A press slide hangs from a steel ball on the end of its adjusting screw. A seat below the ball takes the pressing force. This part holds the ball from above, so that the screw can lift the slide.

Heights are from the ball's centre.
- Ball: 150 mm, hardened and ground. Above it is a 90 mm neck, and then a 136 mm collar that can't be taken off.
- Round pocket in the slide: 190 mm.
- The seat's rim ends 10 mm below centre.
- A threaded nut with a flat underside presses down at 50 mm above centre. It is turned to set the play.
- Four M8 screws come down through the nut on a 170 mm circle, at 45 degrees to the press's axes, and reach 14 mm below its underside.
- Lifting load: 28 kN, 37 times a minute. The ball swings a few degrees under oil.
- 40 presses a year, each with a full set round the ball.

To hold the ball, the ring must close in above it to less than 150 mm. At 50 mm above centre its mouth is 112 mm, which passes neither the ball nor the 136 mm collar. So it has to be two halves.

I use bronze CuSn12 against the hardened ball. The ring is turned whole from hollow bar, with its spherical bore, and tapped. A 10 mm end mill then parts it, so both halves come from one ring and the gap equals the cutter.

It reaches from 5 to 50 mm above centre, which keeps it 15 mm off the seat, so the nut can always take up wear. The bearing area seen from above is about 7,400 mm², and 28 kN makes 4 MPa. The outside is 189.8 mm, 0.2 mm under the pocket. Each half has two M8 threads 17 mm deep, more than the screws' 14 mm.

The part in build123d (millimetres):

```python
"""Split ring."""

import math
from build123d import *

PITCH = {4: 0.7, 5: 0.8, 6: 1, 8: 1.25, 10: 1.5, 12: 1.75, 16: 2, 20: 2.5, 24: 3}


def polar(r, angle, centre=(0, 0)):
    return centre[0] + r * math.cos(math.radians(angle)), centre[1] + r * math.sin(math.radians(angle))


def bolt_circle(d, count, start=0):
    return [polar(d / 2, start + k * 360 / count) for k in range(count)]


BALL_D = 150
CUP_D = 190
SPLIT_LOW = 5
SPLIT_H = 45
SPLIT_GAP, SPLIT_THREAD = 10, 17  # the gap is as wide as the end mill that parts the ring
SPLIT_SCREWS = bolt_circle(170, 4, 45)
CUT = Mode.SUBTRACT


def spots(face, points):
    return [face * Pos(*p) for p in points]


def disc(d, z0, z1, centre=(0, 0), mode=Mode.ADD):
    with Locations((*centre, (z0 + z1) / 2)):
        Cylinder(d / 2, abs(z1 - z0), mode=mode)


def drill(places, d, depth):
    with Locations(*places):
        Cylinder(d / 2, depth, align=(Align.CENTER, Align.CENTER, Align.MAX), mode=CUT)


def tap(places, d, depth):
    """Blind threads, drilled three pitches deeper."""
    drill(places, d, depth)
    drill(places, d - PITCH[d], depth + 3 * PITCH[d])


with BuildPart() as half:
    disc(CUP_D - 0.2, SPLIT_LOW, SPLIT_LOW + SPLIT_H)
    chamfer(half.edges().filter_by(GeomType.CIRCLE), 1)
    Sphere(BALL_D / 2, mode=CUT)
    tap(spots(Pos(0, 0, SPLIT_LOW + SPLIT_H), SPLIT_SCREWS), 8, SPLIT_THREAD)
    split(bisect_by=Plane.YZ.offset(SPLIT_GAP / 2))

result = half.part
```
